Under the platform of a vacuum stage, six universal joints each need an upper fork; 60 a year. Datum: the fork's pivot axis, at the joint's centre.

- Platform seat: flat, 36 mm above the axis. It has clearance holes for M5 screws, 7 mm of grip, at ±12 mm along the axis and ±8 mm across it, and two 4 mm dowels at ±8 mm across, standing 7 mm proud.
- Two needle bearings, 15 mm outside and 12 mm long, in cheeks whose inner sides are 44 mm apart. Separate caps, 28 x 10 mm, close them from below with vented M3 screws 11 mm each side.
- The opposing fork swings ±39° about this axis. Its cheeks span 22 to 32 mm from the centre and reach 11.5 mm toward the platform.
- Load: 2.95 kN up or down, with 1.6 kN along the axis onto one cheek. For up to 10 s the strut's drive can push or pull with 10.5 kN, which puts 5.7 kN along the axis.
- 10⁻⁹ mbar, no trapped air.

The push along the axis bends one cheek outward, and that sizes the fork. I mill it from a 7075 block, 64 mm across the cheeks and 28 mm deep. The cheeks are 10 mm thick at the bearings and taper on the outside toward a 52 mm foot. In the rounded inner corner, 18 mm from the axis, 8.35 mm is left: 1600 × 18 / 325 = 89 MPa. Corners cut at 45° stiffen the root below that. At the drive's peak the same section bears 5700 × 18 / 325 = 316 MPa; 7075-T6 yields at about 460.

The gap's floor stands 25 mm from the axis. At 33° the opposing fork's cap comes within about 3 mm of it. With the 0.8 mm bevel of the other edges, the cap would meet the floor's edge at 38°, and at 39° it would cut 0.4 mm into it. So the floor's two edges along the axis are bevelled by 2.5 mm, which leaves about 0.7 mm at 39° while the opposing fork stands straight on its own pivot. But it leans there too, by 33° where 5.7 of the 10.5 kN runs along the axis, and that lifts the heads of its cap screws. At 39° they strike even the wider bevel from about 16° of lean, and at 33° of lean from about 34° of swing. So the controller must also keep the strut out of those pairs of angles. The remaining 11 mm of floor holds M5 threads right through, 1 mm clear of the wide bevels, with 9 mm of a 16 mm screw engaged.

One dowel hole is round and one is a slot, so the pair locates without binding. Both have 2.5 mm vents through the floor.

The part in build123d (millimetres):

```python
"""Platform fork. Dowelled and screwed under the platform.

Drawn upside down: the pivot axis is x, the platform's seat lies at z = -36, and the caps go on from +z.
"""

from build123d import *

LEAD_IN = 0.4
DOWEL_FLOAT = 1.5  # the second dowel of a pair only clocks: its slot is so much longer than wide
METRIC = {
    2: (0.4, 2.4, 4.4, 3.8, 1.5),
    2.5: (0.45, 2.9, 6, 4.5, 2),
    3: (0.5, 3.4, 6, 5.5, 2.5),
    4: (0.7, 4.5, 8, 7, 3),
    5: (0.8, 5.5, 9, 8.5, 4),
    6: (1, 6.6, 11, 10, 5),
    8: (1.25, 9, 15, 13, 6),
}
NEEDLE_D = 15
CHEEK_T = 10
CHEEK_W = 28
CAP_SCREW_X = 11
CAP_THREAD = 7.5
SEAT_NIP = 0.02  # a seat is so much smaller than its bearing, with the cap tight on its block
LUG_H = 8
FORK_IN, FORK_FLOOR, FORK_CORNER, FORK_R, FORK_EDGE = 22, 11, 7, 5.5, 0.8
FLOOR_BEVEL, FLOOR_BEVEL_L = 2.5, 24  # on the floor's two edges along the axis, where the opposing fork's caps swing past
TOP_FORK_H, TOP_FORK_KNEE, TOP_FORK_FOOT = 36, 8, 26
TOP_FORK_SCREW_X = 12
TOP_FORK_SCREW_Y = 8
TOP_DOWEL_Y = 8
TOP_DOWEL_D = 4
TOP_DOWEL_IN = 7
TOP_VENT_D = 2.5
FORK_OUT = FORK_IN + CHEEK_T
SEAT_D = NEEDLE_D - SEAT_NIP
SIDES = (-1, 1)
CENTRED_DOWN = (Align.CENTER, Align.CENTER, Align.MAX)


def cheeks(inside, turn):
    """The middles of two facing bearing seats: y outward along the pivot, z toward the cap."""
    return [Rot(0, 0, turn + half) * Pos(0, inside + CHEEK_T / 2, 0) for half in (0, 180)]


def spread(x, y, z=0):
    return [(i * x, j * y, z) for i in SIDES for j in SIDES]


FORK_CHEEKS = cheeks(FORK_IN, -90)
ALONG_Y, OVER = Rot(-90, 0, 0), Rot(180, 0, 0)
CAP_SCREWS = [Pos(side * CAP_SCREW_X, 0, 0) for side in SIDES]
TOP_FORK_SCREWS = [Pos(point) * OVER for point in spread(TOP_FORK_SCREW_X, TOP_FORK_SCREW_Y, -TOP_FORK_H)]
TOP_DOWELS = [Pos(0, side * TOP_DOWEL_Y, -TOP_FORK_H) * OVER for side in SIDES]
# The middles of the floor's bevels: x along the pivot, y square out of the bevel
FLOOR_BEVELS = [
    Rot(0, 0, turn) * Pos(0, (CHEEK_W - FLOOR_BEVEL) / 2, FORK_FLOOR - TOP_FORK_H - FLOOR_BEVEL / 2) * Rot(45, 0, 0) for turn in (0, 180)
]


def within(*levels):
    """Every place of each pattern inside every place of the one before."""
    places = [Location()]
    for level in levels:
        places = [outer * inner for outer in places for inner in (level if isinstance(level, list) else [level])]
    return places


def drilled(d, depth):
    Cylinder(d / 2, depth, align=CENTRED_DOWN, mode=Mode.SUBTRACT)


def lead_in(d):
    Cone(d / 2, d / 2 + LEAD_IN, LEAD_IN, align=CENTRED_DOWN, mode=Mode.SUBTRACT)


def reamed(d, depth, blind=False):
    """H7 with a lead-in; a blind one is drilled deeper than the reamer goes."""
    drilled(d, depth)
    lead_in(d)
    if blind:
        drilled(d - 0.2, depth + 1)


def dowel_slot(place, d, depth, turn):
    with BuildSketch(Plane(place)) as slot:
        SlotCenterToCenter(DOWEL_FLOAT, d, rotation=turn)
    extrude(slot.sketch, depth, dir=-Plane(place).z_dir, mode=Mode.SUBTRACT)


def tapped(size, depth):
    """A blind thread, with three pitches of core hole under it."""
    pitch = METRIC[size][0]
    drilled(size, depth)
    drilled(size - pitch, depth + 3 * pitch)


def mirrored(*half):
    """The corners of an outline that is symmetric about its second axis."""
    return [*half, *[(-x, y) for x, y in reversed(half)]]


def bearing_seats(places):
    """The half bores for needle bearings, and the threads of their caps."""
    with Locations(*within(places, ALONG_Y, Pos(0, 0, CHEEK_T / 2))):
        reamed(SEAT_D, CHEEK_T)
    with Locations(*within(places, CAP_SCREWS)):
        tapped(3, CAP_THREAD)


def fork_gap(height):
    with BuildSketch() as gap:
        Rectangle(2 * FORK_IN, 2 * height)
        chamfer(gap.vertices(), FORK_CORNER)
        fillet(gap.vertices(), FORK_R)
    return gap.sketch


def fork_blank(height, knee, foot):
    """A fork with its cheeks still LUG_H + 1 too long, so that its edges can be broken without bevelling the split faces."""
    with BuildPart() as part:
        with BuildSketch(Plane.XZ):
            Polygon(*mirrored((foot, -height), (FORK_OUT, -knee), (FORK_OUT, LUG_H + 1)), align=None)
            with Locations((0, FORK_FLOOR)):
                add(fork_gap(height), mode=Mode.SUBTRACT)
        extrude(amount=CHEEK_W / 2, both=True)
        chamfer([edge for face in part.faces().filter_by(Plane.XZ) for edge in face.edges()], FORK_EDGE)
    return part.part


with BuildPart() as part:
    add(fork_blank(TOP_FORK_H, TOP_FORK_KNEE, TOP_FORK_FOOT))
    split(bisect_by=Plane.XY, keep=Keep.BOTTOM)
    with BuildSketch(*[Plane(place) for place in within(FLOOR_BEVELS, Pos(0, FORK_R, -FLOOR_BEVEL))]):
        SlotCenterToCenter(FLOOR_BEVEL_L, 2 * FORK_R)  # round ends, so that the bevel runs out in the gap's corners
    extrude(amount=2 * FLOOR_BEVEL, mode=Mode.SUBTRACT)
    bearing_seats(FORK_CHEEKS)
    with Locations(*TOP_FORK_SCREWS):
        drilled(5, FORK_FLOOR + FORK_CORNER)
    with Locations(TOP_DOWELS[0]):
        reamed(TOP_DOWEL_D, TOP_DOWEL_IN, blind=True)
    dowel_slot(TOP_DOWELS[1], TOP_DOWEL_D, TOP_DOWEL_IN, 90)
    with Locations(*TOP_DOWELS):
        drilled(TOP_VENT_D, FORK_FLOOR)

result = part.part
```
